This beam takes the thrust of two hydraulic rams into the upper scissor frame of a 1000 kg lift table.

- Datum: the frame's crossing pin, on the table's middle. "Along" runs toward the stage joint, "up" toward the deck.
- The beam joins two arms. Their flat inner sides are 380 mm apart and reach from 25 mm below to 70 mm above the line of pins.
- Four 12 mm lugs, centred 93 and 147 mm to each side of the middle, seat on the beam's face at 283 mm along and on its top at 55 mm up. They lie on the top as far as 374 mm along.
- The lugs hold the rams' pins, 208 mm along and 66 mm up.
- Each ram pushes with up to 35.3 kN, 120 mm from the middle. At lift-off it points along and 24 degrees up.
- A 15 mm haunch is welded under each end.
- 100,000 lifts, dry and indoors.
- 500 a year.

The rams bend this beam both ways and also twist it. Each acts 70 mm from an arm, and its line of thrust passes 80 mm from the beam's centre. So each end carries 35.3 kN x 0.08 m = 2.8 kN m of twist.

I chose a solid S355 flat bar, 100 x 40 mm, laid with its 100 mm along the arms, where most of the thrust points. Twist alone gives 2.8 kN m / (0.258 x 100 x 40²) = 68 N/mm² at the ends, before the haunches help. Bending adds up to about 72 N/mm² at the bar's edges: 34 from the thrust along the arms and 38 from the part across them. Both are moderate for S355, as a part with welded lugs and ends needs over 100,000 lifts.

The 100 mm width also holds the lugs' 91 mm seats. The bar is sawn to 380 mm, with square ends that butt against the arms. It needs no holes or machining, and is painted with the welded frame.

The part in OpenSCAD (millimetres):

```openscad
// Head beam. The origin is the middle of its underside, 333 mm along and 15 mm up from the crossing pin; x runs along, z up.

$fn = 96;

INNER_Y = 210;
ARM_W = 40;
HEAD_BEAM_W = 100;
HEAD_BEAM_T = 40;
INNER_CLEAR = 2 * INNER_Y - ARM_W;
length = HEAD_BEAM_W;
width = INNER_CLEAR;
thickness = HEAD_BEAM_T;

translate([-length / 2, -width / 2, 0])
    cube([length, width, thickness]);
```
